The propeller blades of a drone fold on a pivot, and each needs a bearing in its root. The root is an eye of glass-filled nylon, 44 mm across, moulded round this part; on the pivot's axis runs a steel shoulder of 8 mm, and washers 16 mm across bear on both faces, 13.2 mm apart. At full speed the blade pulls sideways on it with 6.6 kN, and at rest it is swung 90° each way by hand, in dust and spray; 1,920 a year.

On a bare 8 mm pivot the nylon would carry 6,600 / (8 × 13.2) = 62 MPa, too much for a plastic that is loaded on every flight. A bush 16 mm across halves that to 31 MPa. It also leaves 14 mm of nylon round it in the eye, and matches the washers' diameter.

It is a ring turned from bar, in 303 stainless because that cuts freely and resists rust. The bore is 8.03 mm, so it turns on the shoulder with little play. The length is 13.2 mm, the full depth of the eye, so the washers run on steel and not on the nylon.

A smooth outside would not be enough: only the nylon's shrinkage would keep the bush from turning or sliding in the eye, and the washers, no wider than the bush, would not hold the nylon. So a straight knurl of 1 mm pitch runs round the middle 4 mm, with 50 grooves 0.4 mm deep, 16 mm across the crests. Its flanks keep the bush from turning. The plain ends close the grooves and keep it from sliding: the blade's lift of 170 N bears on 7.9 mm² of groove ends, at 22 MPa.

The eye is moulded in two shots, and the first, 4.4 mm thick, grips the knurl. Its mould closes on the plain ends, where a knurl would let nylon leak past. The band is turned to 15.7 mm first, because rolling the knurl raises its crests.

CAD program (CadQuery, mm):

```python
"""Blade bush."""

import cadquery as cq

PIVOT_L = 25
PIVOT_SUNK = 3
HUB_T = 13
CLAMP_T = 5
WAVE_H = 0.6
THRUST_T = 1.6
HUB_H = HUB_T + PIVOT_L - PIVOT_SUNK - CLAMP_T
EYE_T = HUB_H - HUB_T - WAVE_H - 2 * THRUST_T
EYE_BUSH_D, EYE_BORE = 16, 8.03  # a knurled steel bush, moulded in, spreads the pull of 6.6 kN
KNURL_L, KNURL_GROOVES, KNURL_DEPTH = 4, 50, 0.4  # straight, between plain ends that keep the bush from sliding
bore = EYE_BORE
outside = EYE_BUSH_D
height = EYE_T

knurl = (
    cq.Workplane("XY")
    .workplane(offset=(height - KNURL_L) / 2)
    .polarArray(outside / 2, 0, 360, KNURL_GROOVES)
    .polygon(4, 2 * KNURL_DEPTH)  # a corner points inward
    .extrude(KNURL_L)
)

bush = (
    cq.Workplane("XY")
    .circle(outside / 2)
    .circle(bore / 2)
    .extrude(height)
    .cut(knurl)
)

result = bush
```
